An air cylinder empties a two-part glue cartridge through two push rods. You have the piston.

The bore is 36 mm, smooth aluminium, with air at up to 7 bar above. End stops are 134.6 mm apart, and at least 90 mm of stroke must remain. The rods screw into the lower face with M4 studs 9.5 mm long, on one diameter, 14 mm to one side of the centre and 7 mm to the other. The first rod is 6.35 mm thick and takes a fifth of the force; the second is 12.7 mm and takes the rest. Both seat with their shoulders on the piston.

For reloading, a weak vacuum draws the piston back, so it has to slide easily and dry. Room temperature is 15 to 35 °C. The seal is an O-ring 32 × 2. We build 200 a year.

Sliding dry on aluminium under a weak vacuum calls for acetal. The piston is turned from bar, 35.8 mm across. From 20 to 35 °C it grows about 0.05 mm more than the bore, so the 0.2 mm clearance survives.

The rods' push does not meet the centre: 0.8 × 7 − 0.2 × 14 = 2.8 mm off. At 7 bar the force is 713 N, which tips the piston with 2 N m. A length of 40 mm turns that into only some 50 N on the wall, and still leaves 94.6 mm of stroke.

The O-ring sits near the top, in a groove 32.6 mm across and 2.7 mm wide. The cord is squeezed from 2 to 1.7 mm, and a long plain skirt is left below for guidance.

The M4 threads are 11 mm deep, so the rods' shoulders seat before the studs bottom. Under the thin rod the acetal sees 143 N / 19 mm² = 7.5 N/mm².

The part in CadQuery (millimetres):

```python
"""Piston. Its axis is z; the lower face, which takes the rods, lies at z = 487.6 and looks down."""

import cadquery as cq

PITCH = {3: 0.5, 4: 0.7, 5: 0.8, 6: 1, 8: 1.25}
BORE_D = 36
CAP_ROOF = 530
GASKET_T = 2.4
PISTON_L, SEAL_UP, SEAL_ROOT, SEAL_W = 40, 34, 32.6, 2.7
ROD_STUD = 9.5
ROD_XS = [-14, 7]
PISTON_LOW = CAP_ROOF - GASKET_T - PISTON_L
SEAL_Z = PISTON_LOW + SEAL_UP


def tapped(body, points, m, depth):
    """Blind threads; the tap drill goes three pitches further."""
    return (
        body.pushPoints(points).circle(m / 2).cutBlind(depth)
        .pushPoints(points).circle(round(m - PITCH[m], 1) / 2).cutBlind(depth + 3 * PITCH[m])
    )


r, top = BORE_D / 2 - 0.1, PISTON_LOW + PISTON_L
piston = (
    cq.Workplane("XZ")
    .polyline([(0, PISTON_LOW), (r - 0.5, PISTON_LOW), (r, PISTON_LOW + 0.5), (r, SEAL_Z - SEAL_W / 2), (SEAL_ROOT / 2, SEAL_Z - SEAL_W / 2),
               (SEAL_ROOT / 2, SEAL_Z + SEAL_W / 2), (r, SEAL_Z + SEAL_W / 2), (r, top - 0.5), (r - 0.5, top), (0, top)])
    .close()
    .revolve(360, (0, 0, 0), (0, 1, 0))
    .copyWorkplane(cq.Workplane("XY", origin=(0, 0, PISTON_LOW)))
)
piston = tapped(piston, [(x, 0) for x in ROD_XS], 4, ROD_STUD + 1.5)

result = piston
```
